Four 18650 cells lie side by side in a robot's battery, and this piece joins one cell to the next in series.
- Cells: 18.4 mm across, centres 18.6 mm apart, ends level.
- One end is a flat can bottom; the other is a positive cap 6.6 mm across, which stands 1.2 mm above the can's negative rim.
- Current: 20 A lasting, 40 A for the 60 ms of a jump.
- Room beyond the cells' ends: 1.4 mm.
- It must take a permanent joint to both cells without heating them through.
- 90,000 a year.

At 20 A the strap's own resistance matters, so it is copper, blanked from 0.3 mm strip and left bare for laser welding, which heats only a small spot.

It is 7 mm wide, so it covers the 6.6 mm cap. That gives 2.1 mm² of section. Over the 18.6 mm between centres the resistance is 0.0172 x 18.6 / 2.1 / 1000 = 0.00015 ohm, or 0.06 W at 20 A.

The length is 18.6 + 7 = 25.6 mm, half a width beyond each centre. The strap stays flat, since the cap already lifts it 1.2 mm clear of the negative rim, and it takes little of the 1.4 mm beyond the cells. The corners are rounded to 1 mm so that they don't cut into wrapping or leads.

The part in CadQuery (millimetres):

```python
"""Cell strap."""

import cadquery as cq

CELL_Z = 9.3
STRAP = (7, 0.3)

STRAP_LENGTH = 2 * CELL_Z + STRAP[0]


def make_cell_strap():
    return (
        cq.Workplane("XY", origin=(STRAP_LENGTH / 2 - STRAP[0] / 2, 0, 0))
        .rect(STRAP_LENGTH, STRAP[0])
        .extrude(STRAP[1])
        .edges("|Z")
        .fillet(1)
    )


result = make_cell_strap()
```
